- A voltage stabiliser has two groups of three thyristor modules. This part joins the three modules of one group to the group's power lead.
- Datum: on the middle module, halfway between the two terminals to be joined; x outward, y along the modules.
- Modules: 20 wide, at x = -36, 0 and 36. On each, join the M5 terminals at y = ±10. All lie in one plane, and their screws have washers 10 across.
- Power lead: its M6 ring lug goes on a clinch stud at x = 50, y = 0, which needs a 6.0 hole.
- Keep 5.5 or more from other live metal: a link and tap terminals from y = -23 down, and gate tabs from y = 22.6 up.
- Room: x = -50 to 70, and 20 in front of the terminals.
- Current: 73 A continuous at most, in a cabinet in rooms up to 40 °C.
- The second group is the mirror image, with its power lead on the other side.
- Quantity: 6,000 a year.

All six terminals lie in one plane, so a flat bar does the job with no bends. I cut it by laser from 2 mm copper, which needs no tool of its own, and tin it so that the screwed joints do not oxidise.

- **Width:** 32. The washers span 20 + 10 = 30, so they bear fully. The edges stay 7 from the tap link and 6.6 from the gate tabs, against the 5.5 asked.
- **Length:** 102, which runs 8 past the centre of the outermost hole at each end. Corners are R3.
- **Holes:** six of 5.5 for the M5 screws, which leaves 0.25 all round for scatter between the modules. The stud's 6.0 hole begins 1 beyond the last module's edge, so the stud has free space behind it.
- **Current:** the weakest section lies across two holes: (32 - 11) x 2 = 42 mm², so 73/42 = 1.7 A/mm².
- **One shape for both groups:** the bar is symmetrical about its long axis, and turned by 180° it fits the other group.

The model, in build123d:

```python
"""Busbar."""

from build123d import *

M6 = 6
CLEAR_M5 = 5.5
MODULE_TERMINALS = (-25, -5, 15)  # the first takes a tap; the bar joins the other two
MODULES, MODULE_PITCH = 6, 36  # output switches on the left, input switches on the right
BAR_W, BAR_R, BAR_END, BAR_FEED = 32, 3, 8, 50  # the feed stud lies BAR_FEED outward of the group's middle module
COPPER = 2

with BuildPart() as bar:
    with BuildSketch():
        with Locations(((BAR_FEED - MODULE_PITCH) / 2, 0)):
            RectangleRounded(MODULE_PITCH + BAR_FEED + 2 * BAR_END, BAR_W, BAR_R)
        with GridLocations(MODULE_PITCH, MODULE_TERMINALS[2] - MODULE_TERMINALS[1], MODULES // 2, 2):
            Circle(CLEAR_M5 / 2, mode=Mode.SUBTRACT)
        with Locations((BAR_FEED, 0)):
            Circle(M6 / 2, mode=Mode.SUBTRACT)  # takes a clinch stud
    extrude(amount=COPPER)

result = bar.part
```
